Two of a 397 g quadcopter's four propellers turn anticlockwise seen from above. This is that propeller, which owners will break and replace.

Heights are from its seat on the motor:
- Stud M5, 13.4 mm high, threaded from 5.4 mm up.
- Driving dog round the stud: 9 mm across, 6.4 mm over two flats, 1.5 mm high.
- A cap 11 mm across, with 7.2 mm of thread, clamps the hub over an O-ring of 5 × 1 mm.
- Neighbouring axes are 176 mm apart; the arm lies 6 mm below the seat.
- Hover: 1 N at about 107 rev/s, with as little power as possible. Maximum: 2.3 N at about 165 rev/s and 26 mN·m.
- Knocks against grass and branches, 0 to 40 °C.

60,000 are needed a year.

Low hover power asks for a large disc. At 152 mm across, neighbouring discs still clear by 24 mm. PA6 bends in a knock where a stiffer plastic would snap, and moulding forms the twisted blades in one shot.

The two blades fall from 24° near the hub to 11.5° at the tip, a pitch of about 88 mm at 54 mm radius. They are 2.6 mm thick at the hub and 0.8 mm at the tip. The trailing edge ends in a 0.3 mm land and thickens to 0.7 mm within 1 mm, so that the mould fills.

At 2.3 N each blade carries 1.15 N. Acting 47 mm outside the root, it bends a section modulus of about 4 mm³ with 14 MPa; its spin adds about 3. Moist PA6 yields at about 40 MPa.

The hub is 7.5 mm high, which leaves 5.9 mm of stud in the cap. A flat-sided pocket takes the dog, and a 0.8 mm recess squeezes the O-ring.

The clockwise propeller has the same hub, so the hub can't tell the two apart. On the wrong motor this one pushes down, and the craft overturns at take-off. The letters CCW therefore stand on top of each blade, centred 25 mm from the axis, 3 mm high and raised by 0.2 mm. With the same letters on both blades, the propeller stays in balance.

CAD program (CadQuery, mm):

```python
"""Propeller CCW."""

import math
import cadquery as cq

HUB_D = 9
DOG_WIDE = 6.4
DOG_HIGH = 1.5
STUD_D = 5
PROP_HUB_D, PROP_HUB_HIGH, BLADE_Z = 11.6, 7.5, 3.5
BLADE_EDGE = 0.3  # the land at the mould's parting, on the round nose and the trailing edge
TAIL = (1, 0.7)  # so far ahead of the trailing edge the blade is still so thick, that the mould fills
BLADE = [(4, 3, -3, 22, 3), (8, 4.4, -4, 23.5, 2.6), (13, 6.8, -5.3, 24, 2), (20, 8.3, -6.9, 22.5, 1.7), (30, 8.1, -8, 20.5, 1.5),
         (42, 7.5, -7.9, 17.5, 1.3), (54, 6.7, -6.8, 14.5, 1.15), (64, 5.9, -5.5, 13, 1), (70, 5, -4.6, 12, 0.95),
         (74, 2.6, -4, 11.5, 0.9), (76, -0.6, -3.7, 11.5, 0.8)]
GRIP_RING = (5, 1)  # O-ring
SQUEEZED = 0.8  # of an O-ring's cord
MARK_X, MARK_RAISED = 25, 0.2  # letters that tell it from the clockwise propeller
LETTER_C = [(1, 1.5), (-0.5, 1.5), (-1, 1), (-1, -1), (-0.5, -1.5), (1, -1.5), (1, -0.9), (-0.4, -0.9), (-0.4, 0.9), (1, 0.9)]
LETTER_W = [(-1.8, 1.5), (-1.1, -1.5), (-0.5, -1.5), (0, 0.6), (0.5, -1.5), (1.1, -1.5), (1.8, 1.5), (1.2, 1.5), (0.8, -0.2), (0.4, 1.5),
            (-0.4, 1.5), (-0.8, -0.2), (-1.2, 1.5)]


def blade_section(hand, r, lead, trail, pitch, thick):
    """A cambered aerofoil with a round nose and a tapered tail; hand is 1 for a propeller that turns anticlockwise."""
    steps, rise, chord = (0, 0.15, 0.3, 0.5, 0.7, 0.85, 1), math.tan(math.radians(pitch)), lead - trail

    def point(behind_nose, off):
        s, y = behind_nose / chord, lead - behind_nose
        return cq.Vector(r, hand * y, BLADE_Z + y * rise + 0.16 * chord * s * (1 - s) + off)

    def half(root):
        wedge = BLADE_EDGE + (TAIL[1] - BLADE_EDGE) * root
        return (wedge + (thick - (BLADE_EDGE + TAIL[1]) / 2) * 2.6 * root * (1 - root ** 2)) / 2

    top, bottom = ([point((chord - TAIL[0]) * root ** 2, side * half(root)) for root in steps] for side in (1, -1))
    tail = [top[-1], point(chord, BLADE_EDGE / 2), point(chord, -BLADE_EDGE / 2), bottom[-1]]
    return cq.Wire.assembleEdges([cq.Edge.makeSpline(top, parameters=list(steps)), *map(cq.Edge.makeLine, tail[:-1], tail[1:]),
                                  cq.Edge.makeSpline(bottom, parameters=list(steps)), cq.Edge.makeLine(bottom[0], top[0])])


def blade(hand):
    return cq.Workplane(obj=cq.Solid.makeLoft([blade_section(hand, *station) for station in BLADE]))


def letter(points, x):
    return cq.Workplane("XY", origin=(x, 0, 0)).polyline(points).close().extrude(PROP_HUB_HIGH)


hand = 1
one = blade(hand)

# CCW, read from above; its top follows the blade's
mark = (
    letter(LETTER_C, MARK_X - 3.4)
    .union(letter(LETTER_C, MARK_X - 0.8))
    .union(letter(LETTER_W, MARK_X + 2.6))
    .intersect(one.translate((0, 0, MARK_RAISED)))
)

# pocket for the bell's dog
pocket = (
    cq.Workplane("XY")
    .circle(HUB_D / 2 + 0.1)
    .extrude(DOG_HIGH + 0.15)
    .intersect(cq.Workplane("XY").rect(PROP_HUB_D, DOG_WIDE + 0.15).extrude(DOG_HIGH + 0.15))
)

# seat of the grip ring
seat = (
    cq.Workplane("XY", origin=(0, 0, PROP_HUB_HIGH))
    .circle(GRIP_RING[0] / 2 + GRIP_RING[1] + 0.25)
    .extrude(-SQUEEZED * GRIP_RING[1])
)

prop = cq.Workplane("XY").circle(PROP_HUB_D / 2).extrude(PROP_HUB_HIGH)
for angle in (0, 180):
    prop = prop.union(one.rotate((0, 0, 0), (0, 0, 1), angle))
    prop = prop.union(mark.rotate((0, 0, 0), (0, 0, 1), angle))

result = (
    prop
    .cut(cq.Workplane("XY").circle(STUD_D / 2 + 0.075).extrude(PROP_HUB_HIGH))
    .cut(pocket)
    .cut(seat)
)
```
